Under each rotor of a spraying drone, a lower housing half clamps the arm and cools the speed controller.

Datum: where the rotor axis (z) crosses the arm axis (x, the body towards -x); sizes in mm. The arm tube is 30 across with a 0.8 wall, ends at x -30 and has a 4.1 mm hole through its top and underside at x -48. The upper half, 68 across with a neck 48 wide to x -62, has tapped M4 holes at x -55 and -41, y ±20. At full thrust the tube's end presses down on the lower half with 130 N.

The controller is 59 across and 11 high, cut flat at x -20, with M3 threads in its underside at (0, ±24). Its case must stay below z 0, and it gives off about 14 W in hover. The rotor's wash flows past. Mist that enters must drain. Make 1,600 a year.

Clamp and heat sink in one piece means aluminium, here 6061, milled and anodised.

The half stops 0.2 mm short of the arm axis, so the screws pinch the tube before the halves can meet. The ears beside the tube are 5 thick, with 4.5 mm holes.

The bowl is 65 across, and its floor lies 11.5 below the axis, which leaves 0.5 above the controller's case. The floor's underside is cut into fins along the arm: 5 high, 2 thick, with 6 mm gaps, over 1.5 mm of floor. Two gaps run along y ±24, so the heads of the controller's M3 screws, 5.7 across, sit inside them. I estimate 20 K above the air in hover, still to be tested.

Under the tube the fins stop, and 3 mm of solid metal takes the 130 N. A 3 mm hole at x -23 drains the bowl's floor, but not the arm tube: the tube's inside lies 14.2 below the axis, 2.7 lower than the floor, so water that runs into its open end would stay there. A second 3 mm hole, at x -48, y 0, under the hole in the tube, lets it out. It is 18 mm from the tube's end, where the 130 N presses. The lower edge is rounded by 5.

The part in CadQuery (millimetres):

```python
"""Pod cover. Fins up. It is the lower half of the clamp, and the heat sink of the speed controller that lies on its floor."""

import math

import cadquery as cq

CLEAR = {3: 3.4, 4: 4.5, 5: 5.5, 6: 6.6}  # clearance holes
ARM_D, ARM_WALL = 30, 0.8
POD_D = 68
POD_H = 18
POD_WALL = 1.5
POD_GAP = 0.2
NECK_END, NECK_W, NECK_CORE, NECK_SIDE, TUBE_END = -62, 48, 32, 8.6, -30
NECK_ROUND = 8
CLAMP_SCREWS = [(x, y) for x in (-55, -41) for y in (-20, 20)]
COVER_EAR = 5
KEY_X = -48  # hole in the tube, which drains through the cover
COVER_FLOOR, COVER_ROUND, FIN_H, FIN_PITCH, FIN_GAP, FIN_GAPS, FIN_START, DRAIN_D = 11.5, 5, 5, 8, 6, 9, -23, 3
ESC_SCREW = 3 * FIN_PITCH
NECK_TOP = NECK_CORE - 2 * (POD_H - NECK_SIDE)

ESC_HOLES = [(0, -ESC_SCREW), (0, ESC_SCREW)]
FIN_ROWS = [(k - (FIN_GAPS - 1) / 2) * FIN_PITCH for k in range(FIN_GAPS)]
FIN_SLOTS = [(FIN_START if abs(y) <= NECK_CORE / 2 else -POD_D / 2, y) for y in FIN_ROWS]  # centre of the round end of each gap between the fins


def pod_outline(width):
    """The round pod and its neck, with the corners between them rounded."""
    r = POD_D / 2
    cy = width / 2 + NECK_ROUND
    cx = -math.sqrt((r + NECK_ROUND) ** 2 - cy**2)
    tx, ty = (c * r / (r + NECK_ROUND) for c in (cx, cy))
    return (
        cq.Workplane("XY", origin=(0, 0, POD_GAP))
        .moveTo(NECK_END, width / 2)
        .lineTo(cx, width / 2)
        .tangentArcPoint((tx, ty), relative=False)
        .threePointArc((r, 0), (tx, -ty))
        .tangentArcPoint((cx, -width / 2), relative=False)
        .lineTo(NECK_END, -width / 2)
        .close()
    )


def rod(d, start, end):
    return cq.Workplane("YZ", origin=(start, 0, 0)).circle(d / 2).extrude(end - start)


# A bowl with one half of the tube's clamp, its parting down
ear = pod_outline(NECK_W).extrude(COVER_EAR).edges("|Z and <X").fillet(3)
cover = (
    pod_outline(NECK_CORE)
    .extrude(POD_H - POD_GAP)
    .faces(">Z")
    .edges("not <X")
    .fillet(COVER_ROUND)
    .union(ear)
)
for s in (1, -1):
    side = (
        cq.Workplane("YZ", origin=(NECK_END, 0, 0))
        .polyline([
            (s * NECK_CORE / 2, NECK_SIDE),
            (s * NECK_W / 2, NECK_SIDE),
            (s * NECK_W / 2, POD_H),
            (s * NECK_TOP / 2, POD_H),
        ])
        .close()
        .extrude(-NECK_END - POD_D / 2)
    )
    cover = cover.cut(side)
cover = (
    cover.cut(cq.Workplane("XY").circle(POD_D / 2 - POD_WALL).extrude(COVER_FLOOR))
    .cut(rod(ARM_D, NECK_END, TUBE_END))
    .cut(rod(ARM_D - 2 * ARM_WALL, TUBE_END, TUBE_END + 2))
)

# Gaps between the fins, then the screw and drain holes
result = (
    cover.copyWorkplane(cq.Workplane("XY", origin=(0, 0, POD_H)))
    .pushPoints([(x - FIN_GAP / 2 + POD_D, y) for x, y in FIN_SLOTS])
    .slot2D(2 * POD_D, FIN_GAP)
    .cutBlind(-FIN_H)
    .pushPoints(CLAMP_SCREWS)
    .hole(CLEAR[4])
    .pushPoints(ESC_HOLES)
    .hole(CLEAR[3])
    .pushPoints([(FIN_START, 0), (KEY_X, 0)])
    .hole(DRAIN_D)
)
```
